Seal the round opening under a picker robot's base. The base has a machined flat face 196 mm across, with a 140 mm opening in its centre. A flat aluminium cover, also 196 mm across and 6 mm thick, is drawn against it by six M5 screws on a 172 mm circle, the first at 30° from the base's x axis.

Behind the cover is the dry room for the wiring. The outside is hosed down every shift and must hold IP67 from 0 to 40 °C. Gear oil may drip on it during service. The cover comes off now and then, and the seal should survive that. 300 a year.

Both faces are flat and wide, so a flat ring is enough and neither piece needs a groove. NBR stands up to wash water and to oil.

The sheet is 1.5 mm thick. Squeezed by a fifth it closes to 1.2 mm, which takes up small errors of the faces between the screws. The outside follows the 196 mm faces. The bore is 146 mm, so the rubber stays 3 mm back from the edge of the opening all round.

Six 5.5 mm holes clear the screws. About 10 mm of rubber remains between each hole and the bore, so water that creeps along a screw still meets a seal. The ring is die-cut from sheet in one stroke, with all its holes.

The model, in FreeCAD:

```python
"""Belly gasket."""

import math
import FreeCAD as App
import Part
from FreeCAD import Vector

GASKET_T = 1.5
CLEAR = {3: 3.4, 4: 4.5, 5: 5.5, 6: 6.6, 8: 9, 10: 11, 16: 17.5}
BELLY_D = 196
BELLY_HOLE = 140
BELLY_CIRCLE = 172


def sin(angle):
    return math.sin(math.radians(angle))


def cos(angle):
    return math.cos(math.radians(angle))


def polar(r, angle):
    return r * cos(angle), r * sin(angle)


def circle_of(count, diameter, start=0):
    return [polar(diameter / 2, start + k * 360 / count) for k in range(count)]


BELLY_SCREWS = circle_of(6, BELLY_CIRCLE, 30)

gasket = Part.makeCylinder(BELLY_D / 2, GASKET_T)
holes = [Part.makeCylinder(BELLY_HOLE / 2 + 3, GASKET_T + 2, Vector(0, 0, -1))]
for x, y in BELLY_SCREWS:
    holes.append(Part.makeCylinder(CLEAR[5] / 2, GASKET_T + 2, Vector(x, y, -1)))
gasket = gasket.cut(holes)

result = gasket
Part.show(result)
```
